Behind the window of an outdoor cabinet sits a small controller with a display, seven lights and three keys. We need the face plate that covers the front of its plastic bezel, 200 a year. Air there reaches about 53 °C.

Positions are in mm from the centre of the face, right and up:

- Bezel: flat over 115.8 × 115.8, inside a rounded edge.
- Display filter: 33 × 14, 1 thick, stuck on the bezel at (-22, 19).
- Key caps: 11 × 10, corners rounded by 1, at (10, -30), (24, -30) and (38, -30). They move 0.3 in and out and must not rub.
- Lights: 2.9 across, at (-39, -3), (-27.5, -3), (-16, -3), (-4.5, -3), (10, 22), (10, 13) and (10, 4).
- A wear film, 0.25 thick, is stuck over this plate and laps 0.5 on to the filter all round. It has to lie flat.

The plate carries no load beyond a finger's push.

The film crosses from this plate on to the display filter, so both must be level. That makes the plate 1 mm thick, like the filter; any other thickness would leave a step under the film.

It is laser-cut from yellow acrylic sheet. The colour goes right through, so there is nothing to paint, and 200 a year need no tool for the eleven openings.

The outline is 115 mm square with 1.5 mm corners. That leaves 0.4 mm of the bezel's flat showing on each side, so the edge never hangs over the rounding.

Each opening has the play that its neighbour needs. The filter's window is 33.4 × 14.4 mm, 0.2 mm clear all round, and the film hides that gap. The key holes are 11.6 × 10.6 mm, 0.3 mm clear, so the caps move freely; bars of 2.4 mm remain between them. The lights get 3.5 mm holes, also 0.3 mm clear.

There are no screw holes, as the whole back can be taped to the bezel.

CAD program (OpenSCAD, mm):

```openscad
// Controller fascia.

$fn = 96;

fascia_w = 115;
fascia_t = 1;
display_at = [-22, 19];
display_w = 33;
display_h = 14;
keys = [for (k = [0:2]) [10 + 14 * k, -30]];
key_w = 11;
key_h = 10;
step_leds = [for (k = [0:3]) [-39 + 11.5 * k, -3]];
status_leds = [for (k = [0:2]) [10, 22 - 9 * k]];  // lead, lag, alarm
led_hole = 3.5;
eps = 0.01;

module rounded_rectangle(w, h, r) {
    offset(r = r)
        square([w - 2 * r, h - 2 * r], center = true);
}

// Display window, key holes and light holes; the window is smaller by the lap all round.
module face_openings(display_lap) {
    translate(display_at)
        square([display_w - 2 * display_lap, display_h - 2 * display_lap], center = true);
    for (p = keys)
        translate(p)
            rounded_rectangle(key_w + 0.6, key_h + 0.6, 1.3);
    for (p = concat(step_leds, status_leds))
        translate(p)
            circle(d = led_hole);
}

difference() {
    linear_extrude(fascia_t)
        rounded_rectangle(fascia_w, fascia_w, 1.5);
    translate([0, 0, -eps])
        linear_extrude(fascia_t + 2 * eps)
            face_openings(-0.2);
}
```
